- Fills the gap between a 10 mm seat hanger and the carriage plate beside it, in a child's gait trainer. One goes on each side, so 200 a year.
- The carriage plates' inner faces are 40 mm apart, with the hanger in the middle.
- Datum: the top of a coil spring, on its axis. The spring is 35 mm across, wound from 4 mm wire, and pushes up with as much as 612 N. The hanger's own edge lies 2 mm higher, so the spring must bear on the spacers.
- Two M8 bolts pass through at 18 and 58 mm behind the spring's axis, 13 mm up.
- A link comes down to 28 mm above the datum at 20 mm ahead of the axis.
- The seat's 670 N puts about 4 kN on each bolt.

The gap sets the thickness: (40 − 10) / 2 = 15 mm. A flat outline with two holes is a laser job, so I cut it from 15 mm 6061 plate, drill it, and anodise it.

The spacer runs from 20 mm ahead of the spring's axis to 70 mm behind it. Its 2 mm corner leaves the underside flat to 18 mm ahead, which covers the coil's 17.5 mm radius with 0.5 mm to spare, so the spring sits on both spacers and spans the hanger between them. At most 306 N presses on each.

A height of 26 mm puts the bolts on the centre line and stays 2 mm below the link. The 8.5 mm holes are M8 clearance. Solid plate round the bolts lets them clamp plates, spacers and hanger into one stack, so the bolts don't have to bend across an open gap.

The model, in CadQuery:

```python
"""Hanger spacer, laid on its side: x runs rearward from the spring's axis, y up from the spring's top, z through the plate from one face."""

import cadquery as cq

CLEAR = {2.5: 2.9, 3: 3.4, 4: 4.5, 5: 5.5, 6: 6.6, 8: 8.5, 12: 13}
COLUMN_W = 40
YOKE_Z, YOKE_H, YOKE_Y = 626, 26, (160, 250)
SPRING_Y = 180
YOKE_BOLTS = [(y, YOKE_Z + YOKE_H / 2) for y in (198, 238)]
HANGER_T = 10


def from_point(origin, points):
    """Points of the side view, measured from a piece's own origin."""
    return [(y - origin[0], z - origin[1]) for y, z in points]


YOKE_ORIGIN = (SPRING_Y, YOKE_Z)
SPACER_T = (COLUMN_W - HANGER_T) / 2

result = (
    cq.Workplane("XY", origin=(YOKE_Y[0] - SPRING_Y, 0, 0))
    .box(YOKE_Y[1] - YOKE_Y[0], YOKE_H, SPACER_T, centered=False)
    .edges("|Z")
    .fillet(2)
    .faces(">Z")
    .workplane(origin=(0, 0, SPACER_T))
    .pushPoints(from_point(YOKE_ORIGIN, YOKE_BOLTS))
    .hole(CLEAR[8])
)
```
